Technicians climb into a 1370 mm deep equipment pit by a fixed ladder with two side rails; this is one rail, and ten a year are needed. Taking the pit floor as zero, it stands on a 3 mm plastic plug. Rungs of 25 mm tube meet it every 280 mm from 275 to 1395 mm. On the room floor, at 1370 mm, an anchored steel angle runs back from the rail for about 510 mm and can be welded to it anywhere. The rail must also give a handhold at least 1 m above the room floor, with no open end to catch clothing. Loads are 1.5 kN down and 300 N sideways at the top of the handhold.

Rail and handhold can be one tube: straight up from the pit, over in a hoop, and down again behind, where the angle holds it a second time. That leaves no free end and no joint at hand height.

I take 33.7 x 2.6 mm tube in S235, a good grip. Standing load gives only 6 MPa. The side pull is the real case: 300 N x 1115 mm, shared by the hoop's two legs, is 167 N m each, or 91 MPa.

The tube rises straight for 1407 mm, past the top rung, then leans back 7.5° through a gentle 300 mm bend. The hoop turns 165° at 110 mm radius, more than three diameters, so the tube keeps its shape. Its centre line peaks 1115 mm above the room floor. The rear leg ends 9 mm above that floor and about 480 mm back, so the angle carries it and an uneven floor cannot force it.

CAD program (FreeCAD, mm):

```python
"""Ladder stile. z = 0 is the tube's lower end, 3 mm above the pit floor; +x points back over the room floor."""

import math
import FreeCAD as App
import Part
from FreeCAD import Vector


def sin(degrees):
    return math.sin(math.radians(degrees))


def cos(degrees):
    return math.cos(math.radians(degrees))


X = Vector(1, 0, 0)
Z = Vector(0, 0, 1)
FLOOR_Z = 1370  # room floor above the pit floor
LADDER_BACK = 485
LADDER_TOP = 1120
LADDER_BEND = 110
STILE = (33.7, 2.6)  # diameter, wall
PLUG_DOME = 3  # how far a tube's plug stands out; each stile stands on one


def tube_section(d, wall):
    outer = Part.Face(Part.Wire(Part.makeCircle(d / 2)))
    inner = Part.Face(Part.Wire(Part.makeCircle(d / 2 - wall)))
    return outer.cut(inner).Faces[0]


def bent_tube(face, table, heading=Z, toward=X):
    """A section run along the straights and arcs that a bender's table gives."""
    parts, at = [], Vector(0, 0, 0)
    axis = heading.cross(toward)
    for word, size, *radius in table:
        if word == "FEED":
            step = heading * size
            parts.append(face.extrude(step))
            face = face.translated(step)
            at = at + step
        else:
            center = at + toward * radius[0]
            parts.append(face.revolve(center, axis, size))
            face = face.rotated(center, axis, size)
            at = at + (heading * sin(size) + toward * (1 - cos(size))) * radius[0]
            heading, toward = heading * cos(size) + toward * sin(size), toward * cos(size) - heading * sin(size)
    return parts[0].multiFuse(parts[1:])


def ladder_table():
    """From the pit floor up the stile, over the hoop and down to the room floor behind."""
    rise, knee = LADDER_TOP - 5, 40
    lean = math.degrees(math.atan2(LADDER_BACK / 2 - LADDER_BEND, rise - LADDER_BEND))
    up = (rise - knee - 300 * sin(lean) - LADDER_BEND * (1 - sin(lean))) / cos(lean)
    back = (rise - 9 - LADDER_BEND * (1 - sin(lean))) / cos(lean)
    return [
        ("FEED", FLOOR_Z + knee - PLUG_DOME),
        ("BEND", lean, 300),
        ("FEED", up),
        ("BEND", 180 - 2 * lean, LADDER_BEND),
        ("FEED", back),
    ]


result = bent_tube(tube_section(*STILE), ladder_table())
Part.show(result)
```
